On the motor's side of a centrifugal fan, this wall closes the scroll, guides air into the wheel and carries motor and wheel: 11 kg centred 85 mm inside it, so 108 N and 9 N m. From the wheel's axis, the scroll's rolled wrap, with 11 mm inward flanges, follows quarter arcs of 208, 190 and 145 mm radius reaching 227 mm up, 194 back and 172 down, with its mouth 200 mm in front, open from 227 up to 20 down; M6 bolts from outside hold three motor arms on a 140 mm radius, the first straight back, and a foot at 100 mm to each side by 100 down and 35 by 146 down, and a cut-off screw enters 141 mm in front and 27 up. The wheel's ring, 198 mm in bore, turns 31 mm inside the wall with claws 0.7 mm proud, four spare 5 mm holes, with no mate on this fan, go 160 to 206 mm up, between 66 in front and 2 behind, and 3,000 are made yearly.

Air guide and motor bracket are one sheet here. It is galvanised steel, 1.5 mm thick because the motor's weight and tipping moment enter it at three small points. The blank is pressed: the inlet is flanged inward from a smaller hole, then the ribs are formed and the holes pierced.

The inlet bell curves in on a radius of about 25 mm to a 198 mm throat, the same as the ring's bore. It ends 27 mm inside the wall, 4 mm from the ring and 3.3 mm from the claws. 

Nobody can hold a nut inside a closed scroll, so seven 9 mm holes take rivet nuts for arms and foot. The bell and the low step round it end at 128 mm radius, which leaves the nuts on flat sheet.

Three shallow ribs, 1.8 mm high, stiffen the flat areas above and in front of the bell. The edge lies on the wrap's flanges for spot welding.

CAD program (FreeCAD, mm):

```python
"""Right scroll side. The wheel's axis is z, x points back and y up. The outer face lies on z = 0; bell and ribs point to -z, toward the wheel."""

import math
import FreeCAD as App
import Part
from FreeCAD import Vector

SHEET = 0.91
THICK = 1.52
BEND = 0.9
FOLD = BEND + SHEET
NUT_HOLE = 9
AXIS_BACK = 212
RIGHT_SHEET = THICK
MOUTH_BACK = 12  # this and AXIS_BACK are measured from the front of the cabinet round the fan
MOUTH = (MOUTH_BACK - AXIS_BACK, 227)  # upper edge
FLOOR = -20  # of the mouth
SPIRAL = [(186, 208, -90), (1, 190, -90), (1, 145, -90), (7 - FOLD, BEND, 90), (58 - FOLD, 0, 0)]  # flat, inside radius, angle
THROAT, BELL_BEND, BELL_DEPTH, STEP_BEND, STEP_ANGLE = 198, 24, 27, 3, 30  # the bell, and the low step round it
RIB_W, RIB_H, RIB_BEND = 5, 1.8, 12
RIB_PATHS = [[(-172, 77), (-172, 196)], [(-126, 102), (-126, 193), (25, 193)], [(95, 162), (130, 128)]]
SPARE_HOLES, SPARE_HOLE = [(-66, 175), (-60, 160), (2, 172), (-45, 206)], 5
CUT_OFF_START = (-161, FLOOR - 6)
CUT_OFF = [(6.5, 2, -60), (0, 22, 44), (46.5, 2, 90), (15, 0, 0)]
LOOP_AT = 32.5
ARMS = 3
ARM_REACH = 140
FOOT_BOLTS = [(100, -100), (35, -146)]
UP = Vector(0, 0, 1)
ARM_NUTS = [(ARM_REACH * math.cos(2 * math.pi * i / ARMS), ARM_REACH * math.sin(2 * math.pi * i / ARMS)) for i in range(ARMS)]
FOOT_NUTS = [(s * x, y) for x, y in FOOT_BOLTS for s in (-1, 1)]


def face_line(legs, thickness, start=(0, 0), heading=0):
    """The underside of bent sheet. Each leg is a flat and a bend; a positive angle turns toward the metal."""
    at = Vector(start[0], start[1], 0)
    way = App.Rotation(UP, heading).multVec(Vector(1, 0, 0))
    edges = []
    for flat, radius, angle in legs:
        if flat:
            end = at + way * flat
            edges.append(Part.LineSegment(at, end).toShape())
            at = end
        if angle:
            side = 1 if angle > 0 else -1
            centre = at + UP.cross(way) * (side * (radius + thickness * (angle > 0)))
            middle = centre + App.Rotation(UP, angle / 2).multVec(at - centre)
            end = centre + App.Rotation(UP, angle).multVec(at - centre)
            edges.append(Part.Arc(at, middle, end).toShape())
            at, way = end, App.Rotation(UP, angle).multVec(way)
    return edges


SPIRAL_LINE = face_line(SPIRAL, SHEET, MOUTH)
CUT_OFF_LINE = face_line(CUT_OFF, SHEET, CUT_OFF_START, 90)
LOOP_FLAT = max(CUT_OFF_LINE, key=lambda e: e.Length)
LOOP_START, LOOP_END = [v.Point for v in LOOP_FLAT.Vertexes]
LOOP_WAY = (LOOP_END - LOOP_START).normalize()
LOOP_HOLE = LOOP_START + LOOP_WAY * LOOP_AT + UP.cross(LOOP_WAY) * (SHEET / 2)  # the cut-off screws' axis


def side_outline():
    start = SPIRAL_LINE[0].Vertexes[0].Point
    end = SPIRAL_LINE[-1].Vertexes[-1].Point
    return Part.Face(Part.Wire(SPIRAL_LINE + [Part.LineSegment(end, start).toShape()]))


def bell_line(t, level):
    """From the flat to the throat, on the outer face (level 0) or the inner face (level t) of a side t thick."""
    start = THROAT / 2 + BELL_BEND + t + (2 * STEP_BEND + t) * math.sin(math.radians(STEP_ANGLE))
    return face_line([(0, STEP_BEND + t - level, -STEP_ANGLE), (0, STEP_BEND + level, STEP_ANGLE), (0, BELL_BEND + t - level, -90)], 0, (start, level), 180)


def rib(path, level):
    """A ridge with round ends and 45 degree flanks, standing on the level."""
    foot = RIB_W / 2 + RIB_H + 0.4 * level
    top = foot - RIB_H
    rise = UP * RIB_H

    def section(at, way):
        side = UP.cross(way)
        corners = [at - side * foot, at + side * foot, at + side * top + rise, at - side * top + rise]
        return Part.Face(Part.makePolygon(corners + corners[:1]))

    def round_end(at, side):
        corners = [at, at + side * foot, at + side * top + rise, at + rise]
        return Part.Face(Part.makePolygon(corners + corners[:1])).revolve(at, UP, 180)

    points = [Vector(x, y, level) for x, y in path]
    ways = [(b - a).normalize() for a, b in zip(points, points[1:])]
    at = points[0]
    pieces = [round_end(at, UP.cross(ways[0]))]
    for corner, way, next_way in zip(points[1:], ways, ways[1:]):
        turn = way.getAngle(next_way)
        trim = RIB_BEND * math.tan(turn / 2)
        stop = corner - way * trim
        axis = way.cross(next_way).normalize()
        pieces.append(section(at, way).extrude(stop - at))
        pieces.append(section(stop, way).revolve(stop + axis.cross(way) * RIB_BEND, axis, math.degrees(turn)))
        at = corner + next_way * trim
    pieces.append(section(at, ways[-1]).extrude(points[-1] - at))
    pieces.append(round_end(points[-1], ways[-1].cross(UP)))
    return pieces[0].multiFuse(pieces[1:]).removeSplitter()


def side_relief(t, level):
    """All that lies outside the outer face (level 0) or the inner face (level t)."""
    bell = bell_line(t, level)
    start = bell[0].Vertexes[0].Point
    end = bell[-1].Vertexes[-1].Point
    rest = Part.makePolygon([end, Vector(end.x, 2 * BELL_DEPTH, 0), Vector(0, 2 * BELL_DEPTH, 0), Vector(0, level, 0), start])
    profile = Part.Face(Part.Wire(bell + rest.Edges))
    profile.rotate(Vector(0, 0, 0), Vector(1, 0, 0), 90)
    relief = Part.makeBox(520, 520, 20, Vector(-260, -260, level - 20))
    horn = profile.revolve(Vector(0, 0, 0), UP, 360)
    return relief.multiFuse([horn] + [rib(path, level) for path in RIB_PATHS])


def side_holes(right):
    return [(NUT_HOLE, FOOT_NUTS + ARM_NUTS * right), (SPARE_HOLE, SPARE_HOLES), (4.5, [(LOOP_HOLE.x, LOOP_HOLE.y)])]


t = RIGHT_SHEET
right = True

side = side_outline().extrude(Vector(0, 0, t + BELL_DEPTH))
side = side.common(side_relief(t, t))
side = side.cut(side_relief(t, 0))
for d, places in side_holes(right):
    for x, y in places:
        side = side.cut(Part.makeCylinder(d / 2, 4 * t, Vector(x, y, -2 * t)))
if right:
    side = side.mirror(Vector(0, 0, 0), UP)

result = side
Part.show(result)
```
